A servo motor hangs its shaft down into a grease room and must drive a gear of quenched and tempered 42CrMo4 there: 100 teeth, module 2.5, 20°, 22 mm wide, on an axis 157.5 mm away. The gear's upper face lies 100 mm below the motor's mounting face. The shaft is Ø35, reaches 79 mm, and has a 10 mm key and an M12 thread in its end; the motor's spigot stands 4 mm proud. Peak torque is 88 N m, reversing all day. Nothing may be hammered or pressed onto the shaft, because the blow would go through the motor's bearings. The room round the teeth is Ø80. One for each robot, so 200 a year.

The centres fix 26 teeth. The shaft ends 21 mm above the gear, so the teeth must hang below it on a long hub: 118 mm in all, with a Ø56 hub thinner than the tooth roots so that the hob runs out freely.

The bore slides over the key and stops on an inner shoulder. A plate in a 9 mm deep recess at the bottom and a long M12 screw draw that shoulder against the shaft's end, so nothing is pressed. An M8 set screw clamps the key, but can't close the play at its sides. The keyway is drawn 10 mm wide, and a 10 h9 key may measure only 9.964; so the drawing must ask for a keyway of 9.94 to 9.96 mm. Every key then starts too wide, and its sides are stoned by hand until the pinion slides on without play.

At 88 N m the teeth carry 88 / 0.0325 = 2,700 N, about 140 MPa at the root over 22 mm. Quenched and tempered 42CrMo4 bears about 200 MPa there when the load reverses, so that leaves room. The flanks have less: they press on the gear's with about 640 MPa at peak torque, where this steel endures some 700, so pitting would come before a broken tooth. The teeth are 26 wide, 2 mm past the gear on each side, so height errors don't narrow the contact. They are thinned by 0.12 for backlash. The keyway is broached right through.

CAD program (CadQuery, mm):

```python
"""Waist pinion. z = 0 is the lower face of the teeth, and z points up to the motor, whose mounting face lies at z = 124.

WAIST_MOTOR_SEAT and PINION_LEVEL are the heights of those two faces above the underside of the housing.
"""

import math
import cadquery as cq


def polar(r, angle):
    return (r * math.cos(math.radians(angle)), r * math.sin(math.radians(angle)))


LEAD_IN = 0.8  # chamfer of seats, spigots and shaft ends
MAIN_MOTOR = dict(shaft=35, reach=79, key=10)
MODULE = 2.5
PINION_TEETH = 26
BACKLASH = 0.12
WAIST_MOTOR_SEAT = 140
PINION_LEVEL, PINION_FACE, PINION_LENGTH, PINION_HUB, PINION_SCREW = 16, 26, 118, 56, 96
PINION_SHOULDER = WAIST_MOTOR_SEAT - MAIN_MOTOR["reach"] - PINION_LEVEL  # a plate and a screw draw it against the end of the motor's shaft
PINION_THROAT = 28
PINION_RECESS = 44
PIN_PLATE = 9


def gear_outline(teeth):
    """Involute teeth of 20 degrees, the first one on +x."""
    pitch, pressure = MODULE * teeth / 2, math.radians(20)
    base, root, tip = pitch * math.cos(pressure), pitch - 1.25 * MODULE, pitch + MODULE
    middle = (base + tip) / 2

    def half(r):
        angle = math.acos(min(base / r, 1))
        return math.degrees((math.pi * MODULE / 2 - BACKLASH) / (2 * pitch) + math.tan(pressure) - pressure - math.tan(angle) + angle)

    outline = cq.Workplane("XY").moveTo(*polar(root, -half(root)))
    for k in range(teeth):
        turn = 360 * k / teeth
        if k:
            outline = outline.lineTo(*polar(root, turn - half(root)))
        outline = (
            outline.lineTo(*polar(base, turn - half(base)))
            .threePointArc(polar(middle, turn - half(middle)), polar(tip, turn - half(tip)))
            .lineTo(*polar(tip, turn + half(tip)))
            .threePointArc(polar(middle, turn + half(middle)), polar(base, turn + half(base)))
            .lineTo(*polar(root, turn + half(root)))
        )
    return outline.close()


KEYWAY = MAIN_MOTOR["shaft"] / 2 + 3.3  # DIN 6885, 10 x 8

hub = (
    cq.Workplane("XY", origin=(0, 0, PINION_FACE))
    .circle(PINION_HUB / 2)
    .extrude(PINION_LENGTH - PINION_FACE)
    .faces(">Z")
    .edges()
    .chamfer(LEAD_IN)
)

bore = (
    cq.Workplane("XZ")
    .polyline([
        (0, 0),
        (PINION_RECESS / 2 + LEAD_IN, 0),
        (PINION_RECESS / 2, LEAD_IN),
        (PINION_RECESS / 2, PIN_PLATE),
        (PINION_THROAT / 2, PIN_PLATE),
        (PINION_THROAT / 2, PINION_SHOULDER),
        (MAIN_MOTOR["shaft"] / 2, PINION_SHOULDER),
        (MAIN_MOTOR["shaft"] / 2, PINION_LENGTH - LEAD_IN),
        (MAIN_MOTOR["shaft"] / 2 + LEAD_IN, PINION_LENGTH),
        (0, PINION_LENGTH),
    ])
    .close()
    .revolve(360, (0, 0), (0, 1))
)

keyway = cq.Workplane("XY").box(KEYWAY, MAIN_MOTOR["key"], PINION_LENGTH, centered=(False, True, False))
screw_hole = cq.Workplane("YZ").center(0, PINION_SCREW).circle(8 / 2).extrude(PINION_HUB / 2)

pinion = (
    gear_outline(PINION_TEETH)
    .extrude(PINION_FACE)
    .union(hub)
    .cut(bore)
    .cut(keyway)
    .cut(screw_hole)
)

result = pinion
```
